On a cart's driven axle, the wheel hub must be held off the bearing beside it, and the axle nut's clamping force has to reach the bearing's inner ring.

- Shaft: 20 mm diameter.
- Gap from inner ring to hub face: 9 mm.
- Bearing 6204: its inner ring has a 1 mm corner at the bore and ends at about 28.6 mm diameter. The outer ring stands still and must not be touched.
- Side thrust from the wheel: up to 1,010 N, on top of the nut's clamping.
- It turns with the shaft, outside the bearing's seal, in spray.
- Make 600 a year.

Only the inner ring may be pressed, and that sets the outside diameter. At 26 mm the ring covers the inner ring's face beyond its 1 mm corner, yet stays 1.3 mm a side inside the ring's edge. With 0.3 mm chamfers the contact runs from 22 to 25.4 mm diameter, about 127 mm². The side thrust adds just 8 MPa there.

The bore is 20.1 mm, so the spacer slides on by hand and needs no accurate fit. Its length of 9 mm places the wheel, and the two ends must be parallel so that the nut doesn't bend the shaft.

It is turned and parted from bar in free-cutting 11SMnPb30, which suits a small plain ring. Zinc plating handles the spray.

The model, in OpenSCAD:

```openscad
// Hub spacer.

$fn = 96;

GAUGE = 386;
WHEEL_W = 36;
BEARING_6204 = [20, 47, 14];
HUB_SEAT = 152;
HUB_IN = GAUGE / 2 - WHEEL_W / 2;
HUB_SPACER_D = 26;
HUB_SPACER_BORE = 20.1;
HUB_SPACER_L = HUB_IN - HUB_SEAT - BEARING_6204[2];
CHAMFER = 0.3;

module ring(d, bore, length, c) {
    rotate_extrude()
        polygon([
            [bore / 2, 0],
            [d / 2 - c, 0],
            [d / 2, c],
            [d / 2, length - c],
            [d / 2 - c, length],
            [bore / 2, length]
        ]);
}

ring(HUB_SPACER_D, HUB_SPACER_BORE, HUB_SPACER_L, CHAMFER);
```
